One axle joins everything at the elbow of a balanced camera arm. Along it, from the outer side of the first inner ring, sit:

- the forearm's two ball bearings, 0 to 61 mm;
- an idler drum, 80.8 to 100.2 mm, which must be clamped to the axle;
- the upper arm's two bearings, 120 to 181 mm;
- a crank plate's bearing, 187.3 to 197.3 mm.

All have 35 mm bores, and loose spacers fill the gaps. A nut with an M26 × 1.5 male thread, 4 to 16 mm below its seat, closes the far end and must clamp the whole row. At the near end a retainer, 3 mm thick with a 56 mm opening, turns round the axle; its screw heads begin at 38 mm radius.

A brake cable with a 4 mm sheath runs through the middle and must be free to turn. The forearm's bearings carry up to 2 kN across the axle. Each kilogram here costs about 3 kg of counterweight. We need 30 a year.

With loose spacers in the row, the axle can be a plain 35 mm bar with a head at one end and a nut at the other. Every part slides on from the nut's end.

The worst section is at the upper arm's first bearing, 96.5 mm from the middle of the forearm's pair: 2 kN × 96.5 mm = 193 N m. With a 22 mm bore the modulus is 3,550 mm³, so it sees 54 MPa. Aluminium 7075-T6 carries this well. Steel would weigh about 0.6 kg more, and cost nearly 2 kg of counterweight.

The bore leaves the cable free, and is tapped M26 × 1.5 at the far end. The axle ends at 195.8 mm, 1.5 mm inside the last ring, so the nut clamps the row and not the axle.

At the head, a 42 mm boss presses on the first ring. Its 66 mm flange covers the retainer's opening with 1 mm of clearance. At this length the axle is turned against the tailstock.

No spanner can hold a smooth disc, so with a plain head the axle could turn with the nut and the row might stay loose. The flange's outer face therefore has four holes for a pin spanner, 4 mm wide and 2.5 mm deep, on a 50 mm circle. They leave 1.5 mm of the flange's 4 mm behind them.

CAD program (FreeCAD, mm):

```python
"""Elbow axle. Stays level with the idler; both arms and the crank plate turn on it."""

import math

import FreeCAD as App
import Part
from FreeCAD import Vector

EDGE = 0.5
AXLE_D = 35
INNER_SHOULDER = 42
AXLE_BORE = 22
HUB_FLANGE = 4
CAP_D = 66
CAP_THICK = 4
CAP_BOSS = 4
CAP_PINS = 25  # radius of the circle of holes for the pin spanner
CAP_THREAD, CAP_PITCH, CAP_THREAD_LONG = 26, 1.5, 16
DRAW = 1.5  # an axle ends this far inside its last ring, so that the nut clamps the rings
NIP = 0.3  # the outer rings stand this far out of their housing, so that the retainer springs onto them
FORE_FAR = -10
FORE_HOUSING = FORE_FAR - HUB_FLANGE
FORE_BEARINGS = FORE_HOUSING - NIP
TRIANGLE_AT = 173
LIGHT_WIDE = 10
DOWN = Vector(0, 0, -1)
UP = Vector(0, 0, 1)


def half_section(*steps, edge=EDGE):
    """The face to revolve about Z, from (diameter, z) corners. Outside corners get the lead-in chamfer."""
    points = [Vector(d / 2, 0, z) for d, z in steps]
    turn = sum(a.cross(b).y for a, b in zip(points, points[1:] + points[:1]))
    corners = []
    for before, p, after in zip(points[-1:] + points[:-1], points, points[1:] + points[:1]):
        a, b = (p - before).normalize(), (after - p).normalize()
        square_outside = a.cross(b).y * turn > 0 and abs(a.dot(b)) < 0.01 and p.x > 0
        corners += [p - a * edge, p + b * edge] if square_outside and edge else [p]
    return Part.Face(Part.makePolygon(corners + corners[:1]))


def make_axle(*outside):
    """A hollow axle whose upper end is tapped for the nut."""
    bottom, top = outside[0][1], outside[-1][1]
    section = half_section((AXLE_BORE, bottom), *outside, (AXLE_BORE, top))
    axle = section.revolve(Vector(0, 0, 0), Vector(0, 0, 1), 360)
    end = Vector(0, 0, top)
    axle = axle.cut(Part.makeCylinder(CAP_THREAD / 2, CAP_THREAD_LONG + 2, end, DOWN))
    return axle.cut(Part.makeCylinder((CAP_THREAD - CAP_PITCH) / 2, CAP_THREAD_LONG + 7, end, DOWN))


top = TRIANGLE_AT + LIGHT_WIDE - DRAW - FORE_BEARINGS

elbow_axle = make_axle((CAP_D, -CAP_BOSS - CAP_THICK), (CAP_D, -CAP_BOSS), (INNER_SHOULDER, -CAP_BOSS), (INNER_SHOULDER, 0), (AXLE_D, 0), (AXLE_D, top))
for i in range(4):
    angle = math.radians(45 + 90 * i)
    at = Vector(CAP_PINS * math.cos(angle), CAP_PINS * math.sin(angle), -CAP_BOSS - CAP_THICK)
    elbow_axle = elbow_axle.cut(Part.makeCylinder(4 / 2, CAP_THICK - 1.5, at, UP))  # a pin spanner holds the axle here while the nut is turned

result = elbow_axle.removeSplitter()
Part.show(result)
```
